Carry two encoder readers over the brake of a robot joint, and lead heat from the board above into the housing. Datum: the motor plate's face, heights upward.

- Housing bore: 100 mm. M2.5 threads in the motor plate at radius 45.5, at 30°, 150° and 245°.
- Brake: 60 mm across, 10.5 high, lead at 215°.
- Encoder ring: 40 mm across, its track's top at 12.2. The readers are stacked at radius 21.5 and 90°, on M2 screws 15 mm apart; the lower one stands 0.5 mm above the track.
- Board: underside at 21, giving off 5 W through a soft pad of 26 × 8 × 4 mm, squeezed to 3.6 mm, at radius 25.5 and 270°.
- Keep free: wires at radius 45, at 0° and 270°; 4.5 mm posts at radius 39, with screw heads at 45.5, at 60°, 180° and 300°.
- 4,500 a year.

The readers' air gap depends on one height, so the part is a hat turned from 6061, with its boss and notches milled afterwards.

The deck's top lies at 12.7, which is the track plus 0.5 mm. It is 2 mm thick and clears the brake by 0.2 mm. Its 41.2 mm hole lets the encoder ring turn. The hat's wall is 1.5 mm thick and stands 0.5 mm off the brake.

The brim is 99.9 mm across and 2 mm thick. It centres in the housing's bore and passes the heat on. Its three screws are unevenly spaced, so the part fits one way only.

On the pad's side a boss rises to 17.4 and leaves the 3.6 mm. If the pad conducts 5 W/m·K, it costs 0.0036 / (5 × 0.000208) × 5 W = 17 K.

Notches in the rim pass the wires and posts; one at 215° cuts through the wall for the brake's lead.

The model, in OpenSCAD:

```openscad
// Large encoder plate, in the joint's frame: the motor plate's face, from which the heights count, lies at z = 34.

$fn = 96;
eps = 0.01;

SPIGOT_PLAY = 0.05;
BRIM = 2;  // the encoder plate stands over the brake like a hat
HAT_WALL = 1.5;
DECK = 2;
HEAT_PAD = [26, 8, 4];  // between the large board's switches and the encoder plate: free size, place, fitted height
HEAT_PAD_Y = -25.5;
HEAT_GAP = 3.6;
BOARD_POST = 21;
READER_HOLES = 7.5;
READER_GAP = 0.5;
RING_TRACK = 1.2;
POST_NOTCH = 7.5;
READER_AT = 90;
BRAKE_AT = 215;
MOTOR_LEAD_AT = 270;
PLATE_SCREWS_AT = [60, 180, 300];
BRIM_SCREWS_AT = [30, 150, 245];  // uneven: the encoder plate fits one way only

r = 53;  // barrel
bore_r = 50;  // behind the motor
brake = [60, 10.5];  // outside, height
post_r = 45.5;
encoder_r = 20;
cap_screw_r = 39;
run_r = 45;  // where the wires pass the board
plate_screw = 2.9;
reader_screw = 2;

plate_z = 34;
ring_z = plate_z + brake[1] + 0.5;
deck_z = ring_z + RING_TRACK + READER_GAP;
board_z = plate_z + BOARD_POST;

// Angle, width and floor radius of the notches that the harness and the motor's leads pass with their plugs.
wire_notches = [[0, 14, run_r - 4.5], [MOTOR_LEAD_AT, 13, run_r - 5]];

// For the wires, for the standoffs with the motor plate's screws, and for the brake's lead.
encoder_plate_notches = [
    each wire_notches,
    for (angle = PLATE_SCREWS_AT) [angle, POST_NOTCH, cap_screw_r - 2.8],
    [BRAKE_AT, POST_NOTCH, brake[0] / 2 - 0.5]
];

module notch_sketch(notches) {
    for (n = notches)
        rotate(n[0])
            translate([n[2], -n[1] / 2])
                offset(r = 3.5) offset(delta = -3.5)
                    square([24, n[1]]);
}

// A boss rises to the drive's switches, and leads their heat into the housing.
encoder_plate_top = board_z - HEAT_GAP;

// Its brim is piloted in the housing's bore, and the height of its deck sets the readers' air gaps.
module encoder_plate_section() {
    edge = bore_r - SPIGOT_PLAY;
    inner = brake[0] / 2 + 0.5;
    bore = encoder_r + 0.6;
    polygon([
        [inner + 0.3, plate_z],
        [edge - 0.3, plate_z],
        [edge, plate_z + 0.3],
        [edge, plate_z + BRIM],
        [inner + HAT_WALL, plate_z + BRIM],
        [inner + HAT_WALL, encoder_plate_top],
        [bore, encoder_plate_top],
        [bore, deck_z - DECK],
        [inner, deck_z - DECK],
        [inner, plate_z + 0.3]
    ]);
}

module encoder_plate_holes() {
    // plate screws
    for (angle = BRIM_SCREWS_AT)
        rotate(angle)
            translate([post_r, 0, plate_z - eps])
                cylinder(d = plate_screw, h = BRIM + 2 * eps);
    // reader screws
    rotate(READER_AT)
        for (y = [-READER_HOLES, READER_HOLES])
            translate([encoder_r + 1.5, y, deck_z - DECK - eps])
                cylinder(d = reader_screw, h = DECK + 2 * eps);
}

difference() {
    rotate_extrude($fn = 192) encoder_plate_section();
    translate([-r, HEAT_PAD_Y + HEAT_PAD[1] / 2, deck_z])
        cube([2 * r, 2 * r, BOARD_POST]);
    translate([0, 0, plate_z - eps])
        linear_extrude(BOARD_POST) notch_sketch(encoder_plate_notches);
    encoder_plate_holes();
}
```
